- In each pole of a circuit breaker, the handle closes the contacts by pushing a pawl. We need the piece that joins the two.
- Datum: the centre of the handle's hole, and the pole's mid-plane as z = 0, with z toward the cover.
- Handle: a 1.95 mm hole through a web from z = 1.7 to 4.7.
- Pawl: a 1.95 mm hole, 15.5 mm from the first and parallel to it, through a plate from z = -1 to 1.
- The cover's inner wall is at z = 7.5. The connection runs between it and the handle's face.
- The handle turns 86 degrees and the pawl folds; both ends must turn freely.
- Compression is about 26 N: spring and contact force give (19 x 4.8 + 7.7 x 22.5) N mm over a 10.2 mm lever.
- Both neighbours are glass-filled plastic. Indoors, 4,000 operations, no service.
- 1,500,000 a year.

Two parallel holes and a light push call for one bent wire, with its ends as the pivots.

- **Wire:** 1.8 mm, which leaves 0.15 mm of play in the 1.95 mm holes.
- **Material:** hard-drawn stainless steel 304, bent on a wire machine. The pawl pushes 6.4 mm below the crossbar's centre, so the wire bends: 26 x 6.4 / 0.57 = 290 N/mm². Soft 304 would yield. Stainless needs no plating that could wear off in the holes.
- **Legs:** 4.6 and 7.3 mm from the crossbar's centre line, because the two holes lie at different depths. They reach 2.9 mm into the handle's web and 1.9 mm into the pawl, and neither sticks out behind.
- **Crossbar:** it runs 0.8 mm above the handle and 0.2 mm under the cover. The cover therefore keeps both legs in their holes, and no clip is needed.
- **Bends:** 2.2 mm radius on the centre line. That leaves 2.4 mm of the short leg straight, so the bend starts 0.5 mm inside the handle's hole. At the hole's mouth the wire's inner side has moved over by 1.3 - √(1.3² - 0.5²) = 0.1 mm, which leaves 0.05 mm of play there. The leg still turns, and in a tight hole the link can rise by the 0.2 mm under the cover.

The part in CadQuery (millimetres):

```python
"""Link. The origin is on the axis of the handle's hole, at the crossbar's centre line: 6.4 mm above the pole's mid-plane. x runs toward the pawl's hole."""

from math import cos, dist, radians, sin
import cadquery as cq


def polar(r, angle, about=(0, 0)):
    return about[0] + r * cos(radians(angle)), about[1] + r * sin(radians(angle))


def shifted(point, by):
    return point[0] + by[0], point[1] + by[1]


HANDLE_AT = (-54.1, 7.5)
HANDLE_OFF = 137
CRANK = (5.2, 56)
MAIN_AT = (-44, -11)
PAWL_AT = (-6.7, 0.7)
EYE_AT = (-3.3, 2)
PAWL_PIVOT = shifted(MAIN_AT, PAWL_AT)
LINK_WIRE = 1.8
LINK_R = 2.2
LINK_LEGS = (4.6, 7.3)
LINK_ENDS = polar(CRANK[0], HANDLE_OFF + CRANK[1], HANDLE_AT), shifted(PAWL_PIVOT, EYE_AT)

span = dist(*LINK_ENDS)
wire = (
    cq.Workplane("XZ")
    .moveTo(0, -LINK_LEGS[0])
    .lineTo(0, -LINK_R)
    .tangentArcPoint((LINK_R, LINK_R))
    .lineTo(span - LINK_R, 0)
    .tangentArcPoint((LINK_R, -LINK_R))
    .lineTo(span, -LINK_LEGS[1])
)
link = (
    cq.Workplane("XY")
    .workplane(offset=-LINK_LEGS[0])
    .circle(LINK_WIRE / 2)
    .sweep(wire)
)

result = link
```
